Please design the cross member that holds up the floor of a walk-through air shower. Eight identical ones lie under the steel floor plate at 250 mm pitch.

Take the middle of the cabin and the underside of its base as datum. The plate's underside is 48.8 mm up and flat for 615.8 mm to either side; beyond that it bends down into a rim. The floor may span 150 mm at most between supports. The worst load is a 90 kg person on one foot, 883 N on a sole of 250 x 100 mm.

The two outermost members also take M10 floor anchors, 507.5 mm to either side, tightened from above. The base is levelled on shims at these anchors, and may hang clear of the floor between them. The other six members have no shims: the side cabinets, which are screwed down on the plate above their ends, carry them. Shipped mass is limited to 700 kg for the whole cabin, so spare weight where you can. Rooms run at 10 to 35 C and are wiped with 70% isopropanol. Yearly need: 1,600.

A channel with its open side up gives the floor two lines of support from one piece, and a flat web for the anchors to clamp. It is DC01 sheet, laser cut, folded, and powder coated after welding.

The width follows from the pitch: 250 - 100 leaves the permitted 150 mm between neighbours. The legs rise the full 48.8 mm to the plate, and the length of 1,231.6 mm stops where the plate's rim begins to bend.

Sheet of 1.2 mm is ample for the legs. A sole standing along one leg presses it with 883 / (250 x 1.2) = 3 MPa.

Clear of the floor the channel is a beam, with the web as its lower flange. The outermost two span 1,015 mm between their shims; the other six, held at their ends, span at most their whole 1,231.6 mm. The same sole at mid-span bends these with 883 x (1,231.6 / 4 - 250 / 8) = 244,000 N mm. One leg alone, with a 20 mm strip of web and 50 mm of the 1.2 mm floor plate welded to it, has a section modulus of about 1,770 mm3. That gives 138 MPa, against the 140 MPa at which DC01 may begin to yield. It is close, but the leg does not really bear it all: the sole is 100 mm wide, and the plate passes part of its load to the legs on either side. The web can therefore spare its middle, and two slots of 440 x 60 mm are cut from it. They save about 0.5 kg a channel, nearly 4 kg a cabin. Each slot ends 42 mm short of the 11 mm anchor hole, which keeps whole metal under the bolt. All eight have the holes, so that there is only one piece to make.

CAD program (OpenSCAD, mm):

```openscad
// Base channel.

$fn = 96;

WIDTH = 1240;
BASE_H = 50;
WALL = 225;  // thickness of a side cabinet
SHEET = 1.2;  // this channel and the floor plate on it
LONG_RADIUS = 3;  // inside the bend of the floor plate's rim, where the channel stops
CLEAR_10 = 11;  // ISO 273 medium
CHANNEL_W = 100;
CHANNEL_SLOT = [440, 60];  // cut from their webs for weight
CHANNEL_SLOT_PITCH = 480;
ANCHOR_X = (WIDTH - WALL) / 2;
eps = 0.01;


// A rectangle that stands on the x axis, its two lower corners rounded.
module trough(width, height, radius) {
    hull() {
        for (side = [-1, 1])
            translate([side * (width / 2 - radius), radius])
                circle(radius);
        translate([-width / 2, radius])
            square([width, height - radius]);
    }
}


// A U with its back on the x axis; the radius is inside the bends.
module channel(width, legs, t, radius) {
    difference() {
        trough(width, legs, radius + t);
        translate([0, t])
            trough(width - 2 * t, legs - t + eps, radius);
    }
}


module slot_overall(size) {
    hull()
        for (side = [-1, 1])
            translate([side * (size[0] - size[1]) / 2, 0])
                circle(d = size[1]);
}


// A hole through what lies within reach of the origin, along z.
module pierce(diameter, reach = 5) {
    cylinder(d = diameter, h = 2 * reach, center = true);
}


difference() {
    rotate([90, 0, 90])
        linear_extrude(2 * (WIDTH / 2 - SHEET - LONG_RADIUS), center = true)
            channel(CHANNEL_W, BASE_H - SHEET, SHEET, SHEET);

    for (side = [-1, 1]) {
        translate([side * ANCHOR_X, 0, 0])
            pierce(CLEAR_10);
        translate([side * CHANNEL_SLOT_PITCH / 2, 0, -eps])
            linear_extrude(SHEET + 2 * eps)
                slot_overall(CHANNEL_SLOT);
    }
}
```
